Behind each fan of a cooling module sits a short air passage; both sides should use the same piece. Datum: the passage's axis and its rear end, where a flat metal screen closes on it.

At the front it meets a 40 mm fan, bore 38, holes on a 32 square. Two flaps swing inside on upright 1.8 pins, 35.9 long, 1.6 either side of the axis and 1.1 from the screen. Each flap is 1 thick, flush with the rear of its pin when shut, and reaches 16.1 from its pin; near the pin it is cut away 3.2 far, to 2.4 from roof and floor. They must stop 80 degrees from shut, and stay 5 clear of the fan.

Three corners take 3 mm thread-forming screws, up to 11.3 deep from either end. The fourth passes a 3 mm rod or takes a 3.2 dowel. The bay allows 40 square and 26 long. V0 plastic; 120,000 a year.

Flap reach sets the length. Open, a flap extends 16 mm past a pin that is 1.1 from the screen; with 24 mm of duct its edge stays 7 from the fan. That length also takes two 11.3 mm screws end to end in one corner.

I mould it in PC-ABS V0 as a straight pull, 39.8 square with 1.5 walls and 0.6 degrees of draft. The same draft inside and out keeps the wall even. Corner holes are 2.4, 0.8 of the screw, with a 3.2 lead-in 1 deep at each end; the fourth is 3.5. Turned by 180 degrees, the duct serves the other side.

Lugs in roof and floor hold the pins in 2.2 sockets open to the rear. The flaps are laid in and the screen shuts them there, with no undercut in the tool. A nose on each lug stops the flaps at 80 degrees.

The model, in CadQuery:

```python
"""Duct. Three corners take a screw from either end; the fourth passes a 3 mm rod, or takes a dowel.

The origin is on the passage's axis at the front end, against the fan; the screen closes the rear end at z = 24, and y points up.
"""

import math
import cadquery as cq

DRAFT = 0.6
LEAN = math.tan(math.radians(DRAFT))
FAN = 40
FAN_PITCH = 32
CORNER = (FAN - FAN_PITCH) / 2
BOSS = 6.4
PILOT = 2.4
LEAD_IN = 1
DUCT, DUCT_DEPTH = FAN - 0.2, 24
DUCT_WALL, DUCT_CORE = 1.5, 3.5
DUCT_INSIDE = DUCT / 2 - DUCT_WALL - DUCT_DEPTH * LEAN  # half the passage at its narrow end
DUCT_HOLES = [((a * FAN_PITCH / 2, b * FAN_PITCH / 2), DUCT_CORE if a == b == 1 else PILOT) for a in (-1, 1) for b in (-1, 1)]
FLAP_T = 1
FLAP_PIN = 1.8
FLAP_PLAY = 0.2
FLAP_SWING = 80
LUG_WALL, LUG_H, FLAP_NOTCH = 1, 2, 3.2  # a lug in the duct's roof and one in its floor hold the pins
SOCKET = FLAP_PIN + 2 * FLAP_PLAY
FLAP_X = (SOCKET + LUG_WALL) / 2
DOWEL = 3.2


def duct_passage():
    inside = DUCT / 2 - DUCT_WALL
    return (
        cq.Sketch()
        .rect(2 * inside, 2 * inside)
        .rarray(FAN_PITCH, FAN_PITCH, 2, 2)
        .circle(BOSS / 2, mode="s")
        .reset()
        .rarray(FAN, FAN, 2, 2)
        .rect(2 * CORNER, 2 * CORNER, mode="s")
        .reset()
        .clean()
        .vertices(">X or <X or >Y or <Y")
        .fillet(DUCT_WALL / 2)
        .reset()
    )


def duct_sockets():
    """Open toward the screen, which shuts the flaps' pins in."""
    return (
        cq.Workplane("XY", origin=(0, 0, DUCT_DEPTH))
        .rarray(2 * FLAP_X, 2 * DUCT_INSIDE - LUG_H, 2, 2)
        .rect(SOCKET, LUG_H)
        .extrude(-SOCKET)
    )


swing = math.radians(FLAP_SWING)
stop = FLAP_X + FLAP_NOTCH * math.cos(swing) - (FLAP_T - FLAP_PIN / 2) * math.sin(swing)

outline = cq.Sketch().rect(DUCT, DUCT).vertices().fillet(CORNER).reset()
duct = cq.Workplane("XY").placeSketch(outline).extrude(DUCT_DEPTH, taper=DRAFT)
duct = duct.cut(cq.Workplane("XY").placeSketch(duct_passage()).extrude(DUCT_DEPTH, taper=DRAFT))

lug_depth = LUG_H + DUCT_WALL / 2
lug_y = DUCT_INSIDE + DUCT_WALL / 2 - lug_depth / 2
for half, deep in ((SOCKET + 1.5 * LUG_WALL, SOCKET + LUG_WALL), (stop, SOCKET + FLAP_NOTCH)):  # lugs, and their noses that stop the open flaps
    duct = duct.union(
        cq.Workplane("XY", origin=(0, 0, DUCT_DEPTH))
        .pushPoints([(0, -lug_y), (0, lug_y)])
        .rect(2 * half, lug_depth)
        .extrude(-deep)
    )
duct = duct.cut(duct_sockets())

for at, across in DUCT_HOLES:
    core = (
        cq.Workplane("XY")
        .center(*at)
        .circle(across / 2 + DUCT_DEPTH * LEAN / 4)
        .extrude(DUCT_DEPTH / 2, taper=DRAFT)
    )
    lead_in = cq.Workplane("XY").center(*at).circle(DOWEL / 2).extrude(LEAD_IN)
    for tool in (core, lead_in):
        duct = duct.cut(tool).cut(tool.mirror("XY", (0, 0, DUCT_DEPTH / 2)))

result = duct
```
